Within the dry tube of a gripper, 30 mm in bore, a gearmotor has to be joined in line to the housing of the lead screw it turns. That housing ends in a skirt 24 mm across, with two opposite M3 threads 28.5 mm ahead of its end, and the spring stack inside it, 18 mm across, needs a seat at the skirt's end that takes 930 N rearward. The gearbox's face is 18.5 mm behind the skirt's end, with a 7 mm pilot and two M3 threads 17 mm apart, and it reacts with up to 0.6 N m; between them turns a coupling 11 mm across, from 1.5 to 14.5 mm behind the skirt's end, whose set screw, 10.5 mm behind the skirt's end, must be reachable from the side. We need 40 a year.

Motor and screw share one axis, so the bore for the skirt and the gearbox's pilot are turned in one chucking. Aluminium 6061-T6 is light and enough here.

The cup is 29.6 mm outside, 0.2 mm clear of the tube, and 53 long. Its wall over the skirt is 2.8 mm. Two countersunk M3 screws, sunk 0.35 mm under the surface, hold it to the skirt. They carry the springs' thrust in shear: 930 N over two cores of 4.5 mm² is 103 MPa, which stainless screws stand.

The floor against the skirt's end is the springs' seat. Behind it an 11.8 mm room leaves the coupling 0.4 mm all round, but only 0.25 mm at the heads of the motor's screws, which stand a little into it. The motor's screws go in from the front, with their heads 3.5 mm under the seat, so they can't touch the springs. A 4 mm hole in the side lets a key reach the coupling's set screw.

CAD program (CadQuery, mm):

```python
"""Motor cup. Its axis is z, which points forward; the skirt's end lies at z = -106.5, the gearbox's face at z = -125."""

import cadquery as cq

SKIRT_D = 24
THRUST_T = 5.5
BEARING_Z = -82
STACK_L = 5.25
LEAD_COLLAR_T = 3
LEAD_FLOAT = 1.5
SKIRT_END = BEARING_Z - 2 * (STACK_L + THRUST_T) - LEAD_COLLAR_T
COUPLING_D = 11
COUPLING_L = 13
COUPLING_SET = 4
COUPLING_Z = SKIRT_END - LEAD_FLOAT - COUPLING_L
CUP_D = 29.6
CUP_FRONT = -72
CUP_SCREW_Z = -78
MOTOR_Z = COUPLING_Z - 4
MOTOR_HOLES = 17
CLEAR = {2: 2.4, 2.5: 2.9, 3: 3.4, 4: 4.5, 5: 5.5, 6: 6.6, 8: 9}
SUNK = {3: 6.72, 4: 8.96, 5: 11.2, 8: 17.92}  # ISO 10642 heads

SINK = 0.35  # countersunk heads lie this far under a round face
MOTOR_SCREWS = [(s * MOTOR_HOLES / 2, 0) for s in (-1, 1)]
MOTOR_SINK, MOTOR_PILOT, HUB_ROOM, HUB_FLOOR = 6.5, 7, COUPLING_D + 0.8, COUPLING_Z - 1

cup = (
    cq.Workplane("XZ")
    .polyline([
        (SKIRT_D / 2 + 0.4, CUP_FRONT),
        (CUP_D / 2, CUP_FRONT),
        (CUP_D / 2, MOTOR_Z),
        (MOTOR_PILOT / 2, MOTOR_Z),
        (MOTOR_PILOT / 2, HUB_FLOOR),
        (HUB_ROOM / 2, HUB_FLOOR),
        (HUB_ROOM / 2, SKIRT_END),
        (SKIRT_D / 2, SKIRT_END),
        (SKIRT_D / 2, CUP_FRONT - 0.4),
    ])
    .close()
    .revolve(360, (0, 0, 0), (0, 1, 0))
)

cup = (
    cup.copyWorkplane(cq.Workplane("XY", origin=(0, 0, SKIRT_END)))
    .pushPoints(MOTOR_SCREWS)
    .cboreHole(CLEAR[3], 6, MOTOR_SINK)
)

# cup screws, one on each side
for plane, y in (("ZX", CUP_D / 2), ("XZ", -CUP_D / 2)):
    cup = (
        cup.copyWorkplane(cq.Workplane(plane, origin=(0, y, CUP_SCREW_Z)))
        .pushPoints([(0, 0)])
        .cskHole(CLEAR[3], SUNK[3] + 2 * SINK, 90, depth=4 + SINK)
    )

cup = (
    cup.copyWorkplane(cq.Workplane("ZX", origin=(0, CUP_D / 2, COUPLING_Z + COUPLING_SET)))
    .pushPoints([(0, 0)])
    .hole(4, 11)  # reaches the coupling's set screw
)

result = cup
```
